Each telescope we buy focuses at a slightly different distance, up to 3 mm either way, and this part sets the camera where the image falls. It sits between a flat boss on the telescope's housing and the camera's circuit board, with a 0.5 mm shim for the last trim. For an average telescope the distance to fill is 5 mm.

The boss is 36 mm across, with a 17 mm light hole in its middle and four M2 threads at ±9.3 mm in both directions. The board is 23.4 mm square with matching holes. Light on its way to the sensor passes through, and stray reflections would spoil the picture. Ten a year, each one to a measured length.

Every piece has its own thickness, so it should be a plain block that can be faced last. I mill it from 6061 plate, 5 mm thick for the average telescope and about 2 to 8 mm at the extremes, with longer or shorter screws to suit.

It takes the board's outline, 23.4 mm square with 1.5 mm corners, and supports the board all round. The light hole is 18 mm, 1 mm over the one in the boss, so its wall stands back from the beam. Black anodising dulls what still reaches it.

Four 2.2 mm holes at ±9.3 mm let the camera's M2 screws pass into the boss. They leave 1.3 mm of metal to the outside and 3 mm to the light hole, enough for a part that is only squeezed. Both faces are flat and parallel, so a change of thickness moves the sensor without tilting it.

The part in CadQuery (millimetres):

```python
"""Focus spacer. Faced to the focus that is measured on each telescope once it is fixed in its housing; the camera's screws are taken to suit."""

import cadquery as cq

CLEARANCE = {1.6: 1.8, 2: 2.2, 2.5: 2.7, 3: 3.2}
CAMERA_BOARD, CAMERA_SCREW = 23.4, 9.3  # side of the square board; its screws' distance from both centre lines
CAMERA_BORE = 17
FOCUS_SPACER = 5

thick = FOCUS_SPACER

result = (
    cq.Workplane("XY")
    .rect(CAMERA_BOARD, CAMERA_BOARD)
    .extrude(thick)
    .edges("|Z")
    .fillet(1.5)
    .cut(cq.Workplane("XY").circle((CAMERA_BORE + 1) / 2).extrude(thick))
    .cut(
        cq.Workplane("XY")
        .rarray(2 * CAMERA_SCREW, 2 * CAMERA_SCREW, 2, 2)
        .circle(CLEARANCE[2] / 2)
        .extrude(thick)
    )
)
```
